Where two rows of battery cells end side by side, this conductor links the last terminal of one row to the first of the other. The flat aluminium terminals are 44 mm apart, at x = ±22 mm from its middle, and are laser-welded from above by a welder who must see them. One sensing tab, 7 mm wide, rests on top at each end, centred on y = -2 and covering x = ±34.5 to ±41. Another live busbar stands at y = 20 and must be kept 8 mm away; the insulating sheet ends at y = -17. At 100 A it may lose 0.35 W, and the cells may shift by 0.2 mm. Pins for 2.5 mm holes at x = ±36.5, y = 6.5 locate it. Yearly need: 50,000.

Width is the scarce thing here. The neighbouring busbar leaves room for about 12 mm on its side, so I make the bridge 23 mm wide, 11.5 mm each way, which keeps 8.5 mm clear.

In aluminium 1350, light and weldable to the terminals, 1.5 mm of thickness would lose about 0.38 W. At 2 mm the section is 46 mm² and the loss 0.29 W.

The length is 82 mm, so that each end reaches 41 mm out and carries the full tab. An arch across the middle lets the rows shift. Its inner radius is 2.5 mm, above the 2 mm thickness, so a progressive die can form it. It bends by yielding, so it needs a fatigue test.

A 4 mm hole over each terminal guides the welder. The two 2.5 mm jig holes sit near the ends, beside the tabs and outside the current's path.

CAD program (OpenSCAD, mm):

```openscad
// Row bridge.

$fn = 96;
eps = 0.01;

ROW_PITCH = 149;
POLE_SPAN = 105;
ROW_Y = ROW_PITCH / 2;
INNER_Y = ROW_Y - POLE_SPAN / 2;
END_BAR_T = 2;
BAR_FRONT = 19;
BAR_R = 2;
SIGHT_D = 4;
JIG_D = 2.5;
END_JIG = [6.5, 14.5];
ARCH_RISE = 5;  // flanks at 45 degrees, to where they would meet
ARCH_R = 2.5;
BRIDGE_W = 23;
BRIDGE_L = 2 * (INNER_Y + BAR_FRONT);

function arc(c, r, a0, a1) =
    let (n = ceil($fn * abs(a1 - a0) / 360))
    [for (i = [0:n]) let (a = a0 + (a1 - a0) * i / n) c + r * [cos(a), sin(a)]];

// One skin of the arched strip, at height s above its middle line.
function arch_path(length, t, s) =
    let (
        r = ARCH_R + t / 2,
        foot_x = ARCH_RISE + r * tan(22.5),
        foot_z = t / 2 + r,
        top_z = t / 2 + ARCH_RISE - r * sqrt(2)
    )
    concat(
        [[-length / 2, t / 2 + s]],
        arc([-foot_x, foot_z], r - s, 270, 315),
        arc([0, top_z], r + s, 135, 45),
        arc([foot_x, foot_z], r - s, 225, 270),
        [[length / 2, t / 2 + s]]
    );

module arch_section(length, t) {
    upper = arch_path(length, t, t / 2);
    lower = arch_path(length, t, -t / 2);
    polygon(concat(upper, [for (i = [len(lower) - 1:-1:0]) lower[i]]));
}

module plan() {
    difference() {
        offset(r = BAR_R)
            square([BRIDGE_L - 2 * BAR_R, BRIDGE_W - 2 * BAR_R], center = true);
        for (s = [-1, 1]) {
            translate([s * INNER_Y, 0])
                circle(d = SIGHT_D);
            translate([s * (INNER_Y + END_JIG[1]), END_JIG[0]])
                circle(d = JIG_D);
        }
    }
}

intersection() {
    rotate([90, 0, 0])
        linear_extrude(height = BRIDGE_W + 2 * eps, center = true)
            arch_section(BRIDGE_L + 2 * eps, END_BAR_T);
    translate([0, 0, -eps])
        linear_extrude(height = ARCH_RISE + END_BAR_T + 2 * eps)
            plan();
}
```
